- Upper half of the socket that holds a drone's rotor arm between two decks. It ties the lower half to the upper deck. 40 a year.
- Datum: arm axis, middle of the socket; x along the arm, y across.
- The arm, 80 mm round, must slide through lengthwise; a separate clamp, starting at x 82, grips it.
- Lower half: flat face at axis height, M8 threads at (±65, ±48), 8 mm dowels standing 10 mm up at (0, ±48).
- Upper deck: underside 47 mm above the axis; M8 clearance holes at the same six points; 10.05 mm holes at (0, ±30) for 10 mm pins, which are pressed 11 mm deep into this half.
- Side room: y ±60.
- Load: 13.6 kN along the arm, from deck to lower half, at full thrust.
- Outdoors; bolted up once and left.

The load enters through the deck pins and leaves through the dowels, 6.8 kN at each. That presses the pin holes with 6,800 / (10 × 11) = 62 MPa and the dowel holes with 85 MPa.

I mill the half from both sides in 7075-T6, whose strength suits the M8 threads and the thin metal beside the bore. It is 160 × 112 × 47 mm.

- The channel is 80.6 mm, so the arm slides under it with 0.3 mm to spare while the separate clamp does the gripping.
- 6.7 mm of metal remains over the arm.
- Four holes pass the long M8 bolts. At the middle, a thread from the deck side and a dowel hole from below share one axis, which saves width.
- Pockets cut the sides back to y ±44 between the bolt posts, and step the top down 13 mm beyond y ±27, where no fastener needs the metal.

CAD program (FreeCAD, mm):

```python
"""Socket half. The upper half, bolted tight on the lower half for good."""

import FreeCAD as App
import Part
from FreeCAD import Vector

SIDES = (1, -1)


def grid(xs, ys):
    return [(x, y) for x in xs for y in ys]


def pm(*values):
    return [s * v for v in values for s in SIDES]


PITCH = {3: 0.5, 4: 0.7, 5: 0.8, 6: 1, 8: 1.25}
ARM_D = 80
SOCKET_L, SOCKET_W, SOCKET_H, SOCKET_PLAY = 160, 112, 47, 0.6  # the arm slides through under the upper half
SOCKET_BOLTS, SOCKET_HOLE, SEAT_THREADS = grid(pm(65), pm(48)), 8.5, (18, 21)
SOCKET_KEYS = grid((0,), pm(48))
SOCKET_KEY = 8
SOCKET_KEY_IN = 10
KEY_SLIP = 0.05
SOCKET_PINS = grid((0,), pm(30))
SOCKET_PIN = 10
SOCKET_PIN_IN = 11
SOCKET_BAYS, SOCKET_BAY_L, SOCKET_WAIST, SOCKET_STEP = pm(32.5), 45, 44, (27, 13)


def bore(shape, points, d, z0, z1):
    for x, y in points:
        shape = shape.cut(Part.makeCylinder(d / 2, z1 - z0, Vector(x, y, z0)))
    return shape


def socket_bays(inner, depth):
    bays = []
    for x in SOCKET_BAYS:
        for s in SIDES:
            corner = Vector(x - SOCKET_BAY_L / 2, s * (inner + 20) - 20, SOCKET_H - depth)
            bay = Part.makeBox(SOCKET_BAY_L, 40, depth, corner)
            uprights = [e for e in bay.Edges if e.BoundBox.ZLength > depth / 2]
            bays.append(bay.makeFillet(7, uprights))
    return bays


def socket_block(end, channel):
    half = Part.makeBox(end + SOCKET_L / 2, SOCKET_W, SOCKET_H, Vector(-SOCKET_L / 2, -SOCKET_W / 2, 0))
    half = half.cut(Part.makeCylinder(channel / 2, 2 * SOCKET_L, Vector(-SOCKET_L, 0, 0), Vector(1, 0, 0)))
    for inner, depth in ((SOCKET_WAIST, SOCKET_H), SOCKET_STEP):
        for bay in socket_bays(inner, depth):
            half = half.cut(bay)
    half = bore(half, SOCKET_PINS, SOCKET_PIN, SOCKET_H - SOCKET_PIN_IN, SOCKET_H)
    half = bore(half, SOCKET_PINS, SOCKET_PIN - 0.2, SOCKET_H - SOCKET_PIN_IN - 1, SOCKET_H)
    half = bore(half, SOCKET_KEYS, 8 - PITCH[8], 0, SOCKET_H)
    half = bore(half, SOCKET_KEYS, 8, SOCKET_H - SEAT_THREADS[0], SOCKET_H)
    half = bore(half, SOCKET_KEYS, SOCKET_KEY - 0.2, 0, SOCKET_KEY_IN + 2)
    return half


half = socket_block(SOCKET_L / 2, ARM_D + SOCKET_PLAY)
half = bore(half, SOCKET_BOLTS, SOCKET_HOLE, 0, SOCKET_H)
half = bore(half, SOCKET_KEYS, SOCKET_KEY + KEY_SLIP, 0, SOCKET_KEY_IN + 1)

result = half.removeSplitter()
Part.show(result)
```
